Between a pump's push rod and the PTFE piston of a 25 mL glass syringe sits this link, which pushes and pulls and must slide sideways out of the push rod when the burette is changed. Heights are from the floor of the push rod's T-slot. The slot is 10 mm wide and 3.5 mm high, with a 6 mm wide neck above it, and the push rod ends at 5.5 mm. The piston's skirt starts at 34.5 mm; its bore is 23.5 mm across and 6 mm deep, with an M6 thread 9.5 mm deep beyond. Inside the skirt the link carries a 19.5 × 2.5 mm O-ring, squeezed 20%, that presses the thin wall outward. Everything below the skirt must pass an 18 mm hole. The drive can push with 200 N. Leaked dilute titrant may reach the part. Yearly need: 1,500.

All the features are round, so the part is turned from bar. The bar is 316 stainless steel. Anodised aluminium would be lighter and quicker to turn, but it does not withstand every drip: 0.1 mol/L sodium hydroxide, a common titrant, has a pH of 13 and dissolves first the anodised film and then the metal. The steel adds 31 g, or 0.3 N, which is nothing to a drive that can push with 200 N. Drips of hydrochloric acid should still be rinsed off, as they can pit it.

The foot is 9 mm across and 3 mm thick, which leaves 0.5 mm of height in the slot for sliding. The neck is 5 mm: at 200 N it carries 200 / 19.6 = 10 MPa. It runs up to 6 mm, so the shank above clears the push rod by 0.5 mm and the thrust goes through the foot. The shank is 12 mm and passes the 18 mm hole easily.

Inside the skirt the rod widens to 23.3 mm. Its groove has a 19.5 mm floor, which leaves the 2.5 mm ring 2.0 mm of room: the 20% asked for. The wide shoulder also spreads the thrust. On about 370 mm² of PTFE, 200 N is 0.5 MPa, low enough to limit creep.

An M6 stud 8 mm long, with a relief at its root so that the shoulder lands, holds the piston for the pull.

CAD program (build123d, mm):

```python
"""Piston rod, turned from 316 stainless steel."""

from build123d import *

PUSH_TOP = 149
FOOT_D, FOOT_T, FOOT_Z, NECK_D = 9, 3, 143.5, 5
PISTON_Z = 178
PISTON_RING = (19.5, 2.5)
PISTON_GROOVE = 3.15


def outline(points):
    """A face inside (u, v) corners; a third number rounds that corner."""
    with BuildSketch() as face:
        Polygon(*[p[:2] for p in points], align=None)
        for u, v, radius in (p for p in points if len(p) > 2):
            fillet(face.vertices().sort_by_distance((u, v, 0))[0], radius)
    shape = face.face()
    return shape if shape.normal_at().Z > 0 else -shape


def seal_groove(r, ring, z, width):
    return [(r, z - width / 2), (ring[0] / 2, z - width / 2), (ring[0] / 2, z + width / 2), (r, z + width / 2)]


SKIRT_BORE, SKIRT_L, PISTON_THREAD = 23.5, 6, 8  # the ring is squeezed 20%, and keeps the thin skirt on the glass as PTFE shrinks in the cold
CORE_R, CORE_Z, NECK_TOP = SKIRT_BORE / 2 - 0.1, PISTON_Z - FOOT_Z, PUSH_TOP + 0.5 - FOOT_Z
ROD_SHOULDER, SHANK_R = CORE_Z + SKIRT_L, 6
PISTON_FOOT = [(FOOT_D / 2 - 0.8, 0), (FOOT_D / 2, 0.8), (FOOT_D / 2, FOOT_T), (NECK_D / 2, FOOT_T), (NECK_D / 2, NECK_TOP), (SHANK_R, NECK_TOP)]
PISTON_CORE = [(SHANK_R, CORE_Z), (CORE_R, CORE_Z), *seal_groove(CORE_R, PISTON_RING, CORE_Z + SKIRT_L / 2, PISTON_GROOVE), (CORE_R, ROD_SHOULDER - 0.4), (CORE_R - 0.4, ROD_SHOULDER)]
PISTON_STUD = [(r, ROD_SHOULDER + z) for r, z in ((2.3, 0), (2.3, 2), (3, 2), (3, PISTON_THREAD - 0.7), (2.3, PISTON_THREAD), (0, PISTON_THREAD))]
profile = [(0, 0), *PISTON_FOOT, *PISTON_CORE, *PISTON_STUD]
plane = Plane.XZ
axis = Axis.Z

with BuildPart() as body:
    with BuildSketch(plane):
        add(outline(profile))
    revolve(axis=axis)

result = body.part
```
